Seal the battery hatch under a robotic mower against splashes from wet grass.

Everything is measured from the centre of the hatch. The chassis underside is flat, with an opening of 42 x 80 mm. The hatch is a flat plate of 54 x 116 mm, and four bosses of 8 mm diameter at (±16, ±51) hold it exactly 2 mm off the chassis. A rim on the hatch, 41.4 x 79.4 mm outside with corners of 5.7 mm radius, passes up through the seal into the opening.

The plate is moulded, so the gap may vary by a few tenths. The screws are small, so the seal must be soft. It should stay with the hatch when an owner takes it off, and go back without being aligned. 30,000 a year.

A soft seal in a gap that varies calls for foam with closed cells, which follows the plate without loading the screws and doesn't soak up water. A flat frame is cut from sheet on a steel-rule die, the cheapest tool for this shape.

The sheet is 3 mm thick and works at 2 mm. With a third of its height squeezed, a few tenths of error in the gap still leave it pressed.

The inner outline is 40 x 78 mm with 5 mm corners, 1.4 mm smaller both ways than the hatch's rim. Stretched over the rim by about 2%, the frame holds there without glue and needs no aligning. Cut to the rim's own size it wouldn't grip: die-cut foam can come out some tenths too wide, so it might cling to the chassis or drop off when the owner takes the hatch away. Outside the frame is cut 50.6 x 88.6 mm with 7.3 mm corners, and on the rim it measures 52 x 90 mm. That gives a band 5.3 mm wide, of which 5 mm lies on the chassis round the opening. At the ends it stops 2 mm short of the bosses, so it can't creep under them and spoil the gap.

CAD program (FreeCAD, mm):

```python
"""Hatch gasket."""

import FreeCAD as App
import Part
from FreeCAD import Vector

PACK_SIZE = (36, 74, 60)
PACK_PLAY = 3
HATCH_SEAL_T = 3
HATCH_SEAL_GRIP = 1.4  # cut this much smaller both ways than it lies, so that it grips the hatch's rim
HATCH_SEAL = (PACK_SIZE[0] + 16 - HATCH_SEAL_GRIP, PACK_SIZE[1] + 16 - HATCH_SEAL_GRIP, 8 - HATCH_SEAL_GRIP / 2)
HATCH_SEAL_HOLE = (*(size + 2 * PACK_PLAY - 0.6 - HATCH_SEAL_GRIP for size in PACK_SIZE[:2]), PACK_PLAY + 2.7 - HATCH_SEAL_GRIP / 2)
size = HATCH_SEAL
hole = HATCH_SEAL_HOLE
thickness = HATCH_SEAL_T


def rounded_box(length, width, radius):
    box = Part.makeBox(length, width, thickness, Vector(-length / 2, -width / 2, 0))
    return box.makeFillet(radius, [e for e in box.Edges if e.BoundBox.ZLength > thickness / 2])


frame = rounded_box(*size).cut(rounded_box(*hole))

result = frame
Part.show(result)
```
